- Job: the hard face on a swinging boom that meets an elastomer end-stop buffer.
- Datum: the boom's pivot axis, x along the boom, y sideways.
- It sits in the corner between the hub's flat flank, at y = 115, and the boom's root plate, whose face is at x = 100 and ends at y = 170. Both are S355, and a weld runs along their corner.
- The buffer's end is a ring 60 across with a bore of 32, centred on a radius of 167. At contact it lies flat on the ray from the pivot through the root plate's edge (100, 170). Under load the buffer bulges, from 70 to 86 across.
- Contact at up to 0.09 m/s, with up to 25 kN on each buffer.
- 480 a year, for use indoors.

The buffer wants a flat face on a given ray, and the space behind that face is a corner. A solid wedge fills it, and the 25 kN then presses the wedge into the plates instead of pulling at its welds. On the buffer's ring, about 2000 mm2, that is 12 MPa, so plain S355 will do and welds well to its neighbours.

I flame-cut it from plate 70 thick, as tall as the buffer is wide at rest. Its face leans at 59.5 degrees to the boom and is 58 long, from a radius of 133 to 191. The buffer's outermost 6 mm reach past it, to the root plate's edge, which lies on the same ray.

The inner corner is clipped by 8 to clear the existing weld. The outer point ends in a flat 3 wide, because a sharp point would burn away in cutting.

The part in build123d (millimetres):

```python
"""Striker."""

import math
from functools import cache
from build123d import *

WEDGE_CLIP, WEDGE_NIB = 8, 3
BOOM_W = 340
ROOT_X = 100
HUB_R = 115
STRIKER_T = 70
STRIKER_ANGLE = math.degrees(math.atan2(BOOM_W / 2, ROOT_X))  # a striker's face lies on the ray from the pivot to the root plate's corner


@cache
def make_striker():  # its face lies flat on the buffer
    slope = math.tan(math.radians(STRIKER_ANGLE))
    nib = (ROOT_X - WEDGE_NIB) * slope
    with BuildPart() as striker:
        with BuildSketch():
            Polygon((HUB_R / slope, HUB_R), (ROOT_X - WEDGE_CLIP, HUB_R), (ROOT_X, HUB_R + WEDGE_CLIP), (ROOT_X, nib), (ROOT_X - WEDGE_NIB, nib), align=None)
        extrude(amount=STRIKER_T)
    return striker.part


result = make_striker()
```
